- Carries the idler of a spur gear train in a robot's wrist. Datum: the floor of the gear room.
- Floor: a reamed 12 mm hole, 34 mm deep, which opens into a gap where another part swings.
- Cover: its underside is 22 mm above the floor, with a reamed 12 mm hole 5.5 mm deep. It is fitted last and must come off by hand.
- The gear runs on a needle bearing without an inner ring, for a 17 mm shaft, 16 mm wide. A washer of 17 mm bore and 1 mm thickness lies at each end.
- The tooth forces add up to 4 kN at 11 mm above the floor.
- Runs in oil.
- 500 a year.

The needles run directly on the pin, so its middle is a race: 17 mm across, hardened and ground. C45 hardens well enough and is turned in two chuckings.

The race is 21.9 mm long and holds gear and both washers. It ends 0.1 mm under the cover, so the cover always closes on its own face.

The lower end is 12.03 mm and is pressed 32 mm deep. It stops 2 mm short of the gap below, clear of what swings there.

Held at the floor alone, the pin would bear 4 kN x 11 mm = 44 N m, or 260 MPa in its 12 mm end. So a second end enters the cover by 5 mm. Without play, that support would bring it down to about 110 MPa. This end is 11.96 mm, a sliding fit, so the cover lifts off by hand. That leaves 0.02 mm each side. At 4 kN the race alone bends by only 0.006 mm there, but the 12 mm end gives too, in the mouth of its aluminium seat: without the cover, the pin would lean by about 0.06 mm at that height. So it meets the cover at a third of the force, and at 4 kN the cover bears about 1.3 kN. That leaves 44 - 1.3 x 24.5 = 12 N m at the floor, or 70 MPa; I count on 110 MPa. The force reverses with the wrist, so fatigue decides, not yield: at the sharp corner by the floor, C45 quenched and tempered bears about 130 MPa each way. The bar must be of that, and the wrist must never be driven with the cover off, where 260 MPa each way would crack the pin.

The model, in FreeCAD:

```python
"""Idler pin. The floor of the gear room is at z = 94, and the cover lies toward +z."""

import FreeCAD as App
import Part
from FreeCAD import Vector

PLAY = 0.04
GRIP = 0.03  # on a shaft that is pressed into its seat
FLOAT = 0.1  # gap between the end of the race and the cover


def turned(profile):
    """Revolves (diameter, height) about the z axis."""
    points = [Vector(d / 2, 0, z) for d, z in profile]
    half = Part.Face(Part.makePolygon(points + points[:1]))
    return half.revolve(Vector(0, 0, 0), Vector(0, 0, 1), 360)


NK1716_BORE = 17


def pin_profile(steps):
    """A pin through (diameter, from, to), chamfered at both ends."""
    (d0, z0, _), (d1, _, z1) = steps[0], steps[-1]
    middle = [corner for d, start, end in steps for corner in ((d, start), (d, end))]
    return [(0, z0), (d0 - 2, z0), (d0, z0 + 1), *middle[1:-1], (d1, z1 - 1), (d1 - 2, z1), (0, z1)]


THROAT = 60
CHEEK_TOP = 116
GEAR_FLOOR = 94
IDLER_END = 12
IDLER_PIN_STEPS = [
    (IDLER_END + GRIP, THROAT + 2, GEAR_FLOOR),
    (NK1716_BORE, GEAR_FLOOR, CHEEK_TOP - FLOAT),
    (IDLER_END - PLAY, CHEEK_TOP - FLOAT, CHEEK_TOP + 5),
]

result = turned(pin_profile(IDLER_PIN_STEPS))
Part.show(result)
```
